Two hand-operated fasteners clamp a plug-in module to a vacuum ion source and serve as handles to lift it out. Design the fastener; 300 are needed a year.

- It works through a 6.5 mm hole in the module's 4 mm top plate. Depths are from its top face.
- It pulls on a fixed, upright M4 rod whose end is 16.2 mm down.
- It is turned without tools, in gloves, and stays on the module when released. It must be off the thread by the end of its upward travel.
- Lifting load: 40 N, possibly on one handle.
- Below the plate, 6.5 mm around the rod's axis is free, down to 26.9 mm.
- The ion beam's axis is 37.5 mm away. Keep out of a 40° half-angle cone that starts on that axis, 11.5 mm down.
- It runs hot beside oxygen plasma: no plastics, paint, grease or trapped air.

The fastener is a nut, a captive part and a handle in one. Bare 304 stainless, turned from bar, suits the heat and vacuum.

- **Grip:** a 14 mm head stands 6.5 mm above the plate on an 8.5 mm neck. Gloved fingers lift under its 2.75 mm overhang. The neck bears on the plate.
- **Reach:** a 6 mm sleeve runs 21.8 mm down, so 5.6 mm of M4 thread engages the rod: eight turns.
- **Captive travel:** a groove for a 5 mm retaining clip begins 9.6 mm down, 5.6 mm below the plate. The clip meets the plate just as the thread ends. The 5 mm core has 19.6 mm², so 40 N makes only 2 MPa.
- **Blind hole:** the drilling stops short of the groove, so that core is solid. A 1 mm cross hole vents the space beyond the thread.
- **Beam:** the head stays 30.5 mm from the beam's axis; the cone reaches 18 mm there.

CAD program (OpenSCAD, mm):

```openscad
// Knob.

$fn = 96;

PITCH = 0.7;  // M4
EDGE = 0.3;
BRACKET_H = 18;
BODY_H = 76.2;
FRONT_T = 4;
RETAINER_L = 60;
KNOB_D = 14;
KNOB_T = 3.5;
KNOB_H = 10;
KNOB_NECK = 8.5;
KNOB_EDGE = 0.7;
SLEEVE_D = 6;
KNOB_TAP = 7;
KNOB_DRILL = 9.5;
KNOB_VENT = 1;
KNOB_VENT_H = 8.5;
CLIP_GROOVE = 5;
CLIP_SLOT = 0.8;
KNOB_FLOAT = 5.6;
Z_BACK = BRACKET_H;
Z_RETAINER = Z_BACK + RETAINER_L;
Z_TOP = Z_BACK + BODY_H;
SLEEVE_L = Z_TOP - Z_RETAINER + KNOB_FLOAT;
CLIP_DEPTH = FRONT_T + KNOB_FLOAT;
eps = 0.01;

// The room of a blind hole with its drill point, from z = 0 downward.
module drilled(d, depth) {
    rotate_extrude()
        polygon([
            [0, eps],
            [0, -depth - 0.3 * d],
            [d / 2, -depth],
            [d / 2, eps]
        ]);
}

// Head, neck and sleeve with the clip groove.
module body() {
    rotate_extrude()
        polygon([
            [0, -SLEEVE_L],
            [SLEEVE_D / 2, -SLEEVE_L],
            [SLEEVE_D / 2, -CLIP_DEPTH - CLIP_SLOT],
            [CLIP_GROOVE / 2, -CLIP_DEPTH - CLIP_SLOT],
            [CLIP_GROOVE / 2, -CLIP_DEPTH],
            [SLEEVE_D / 2, -CLIP_DEPTH],
            [SLEEVE_D / 2, 0],
            [KNOB_NECK / 2, 0],
            [KNOB_NECK / 2, KNOB_H - KNOB_T],
            [KNOB_D / 2 - EDGE, KNOB_H - KNOB_T],
            [KNOB_D / 2, KNOB_H - KNOB_T + EDGE],
            [KNOB_D / 2, KNOB_H - KNOB_EDGE],
            [KNOB_D / 2 - KNOB_EDGE, KNOB_H],
            [0, KNOB_H]
        ]);
}

module knob() {
    difference() {
        body();
        translate([0, 0, -SLEEVE_L])
            rotate([180, 0, 0])
                drilled(4 - PITCH, KNOB_DRILL);
        translate([0, 0, -SLEEVE_L - eps])
            cylinder(d = 4, h = KNOB_TAP + eps);
        // vents the blind thread
        translate([0, 0, KNOB_VENT_H - SLEEVE_L])
            rotate([90, 0, 0])
                cylinder(d = KNOB_VENT, h = SLEEVE_D + 2, center = true);
    }
}

knob();
```
